Each rear corner of a hospital robot has a bought swivel caster, and above it some electrics. Design the plate between them, one for each corner, 100 a year. Datum: the swivel's axis; x outward, y rearward.

Caster below: four M4 on a 34 mm square, 15 mm trail, load 56 N. Three M5 spacers, 10 mm across flats, hold the plate up at (−50, −55), (17, −55) and (−50, 23). The tray is cut away under the fourth corner.

On top, the right plate carries a circuit board on M3 standoffs, pressed into 4.2 mm holes, at (−38, −55), (6, −55), (−38, 23) and (6, 23). The left one carries a contactor (M4 at (−36, −34) and (10, −34)), a relay (M4 at (−41, 6)) and a resistor (M3 at (8, 8)).

Room: x from −59 to 44, y from −66 to 49. Mop water splashes up here. You can't reach under the plate with a spanner once it's in.

No spanner fits underneath, so the screws need threads in the plate itself. In 4 mm steel an M4 gets 4 / 0.7 = 5.7 turns, enough without nuts. The plate is S235, laser-cut, drilled, tapped and zinc-plated.

The load hangs outside the three spacers. The swivel lies 23 mm beyond the line through the outer two, and the trail can add 15 mm. That makes 56 N x 38 mm = 2.1 N m. Across about 100 mm of plate, 4 mm thick, the stress is near 8 MPa, so it needs no ribs.

I put both corners' holes into every plate. They don't collide, and the left plate is then the right one turned over, so there is one part to cut and stock. But each plate then has open holes that it doesn't use, and left so, mop water can splash up through them to the electrics: three M4 under the circuit board on the right, four of 4.2 mm on the left. (The caster's top plate shuts the right one's spare M3.) So these seven are filled with epoxy putty at assembly, on the bare plated plate, and wiped flush on both faces so that caster and electrics sit flat. The putty sets before they go on. I don't use silicone: its vapour fouls the contacts of relay and contactor.

The outline is 82 x 94 mm with 5 mm corners. It holds every fixing and keeps 2 to 3 mm from the neighbours inboard and ahead.

The model, in CadQuery:

```python
"""Rear caster plate. As it lies on the right, under the controller. Turned over it is the left one, under contactor and relay.
Holes that would stay open on either side are filled flush with epoxy putty at assembly.
The origin is the robot's middle, in the plate's underside: the right swivel's axis lies at x = 187, y = 120, and a negative x is on the left."""

import cadquery as cq

TOE_SCREW_Y = 65
TOE_SCREWS = (137, 204)
CASTER_X = 187
CASTER_Y = 120
CASTER_PITCH = 34
PLATE_FROM, PLATE_TO, PLATE_T = (130, 57), (212, 151), 4  # over each caster
PILLAR_Y = 143
CONTACTOR_AT = (-174, 86)
CONTACTOR_PITCH = 46
RELAY_AT = (-168, 126)
RELAY_EAR = 22
RESISTOR_AT = (-195, 128)
CONTROLLER_AT = (171, 104)
CONTROLLER_PITCH = (44, 78)
CLEAR = {3: 3.4, 4: 4.5, 5: 5.5, 6: 6.6}
STANDOFF_D = 4.2


def grid(pitch, at=(0, 0)):
    return [(at[0] + i * pitch[0] / 2, at[1] + j * pitch[1] / 2) for i in (-1, 1) for j in (-1, 1)]


PILLAR_HOLES = [(s * x, y) for s in (1, -1) for x, y in (*[(x, TOE_SCREW_Y) for x in TOE_SCREWS], (TOE_SCREWS[0], PILLAR_Y))]
CONTROLLER_STANDOFFS = grid(CONTROLLER_PITCH, CONTROLLER_AT)
SWITCHGEAR_HOLES = [*[(CONTACTOR_AT[0] + s * CONTACTOR_PITCH / 2, CONTACTOR_AT[1]) for s in (-1, 1)], (RELAY_AT[0] + RELAY_EAR, RELAY_AT[1])]
PLATE_THREADS = {4: grid((CASTER_PITCH, CASTER_PITCH), (CASTER_X, CASTER_Y)) + [(-x, y) for x, y in SWITCHGEAR_HOLES], 3: [(-RESISTOR_AT[0], RESISTOR_AT[1])]}


plate = (
    cq.Workplane("XY", origin=(*PLATE_FROM, 0))
    .box(PLATE_TO[0] - PLATE_FROM[0], PLATE_TO[1] - PLATE_FROM[1], PLATE_T, centered=False)
    .edges("|Z")
    .fillet(5)
)
for places, d in ((PILLAR_HOLES[:3], CLEAR[5]), (CONTROLLER_STANDOFFS, STANDOFF_D), *[(places, d) for d, places in PLATE_THREADS.items()]):  # the last: M4 and M3
    plate = plate.cut(cq.Workplane("XY").pushPoints(places).circle(d / 2).extrude(PLATE_T))

result = plate
```
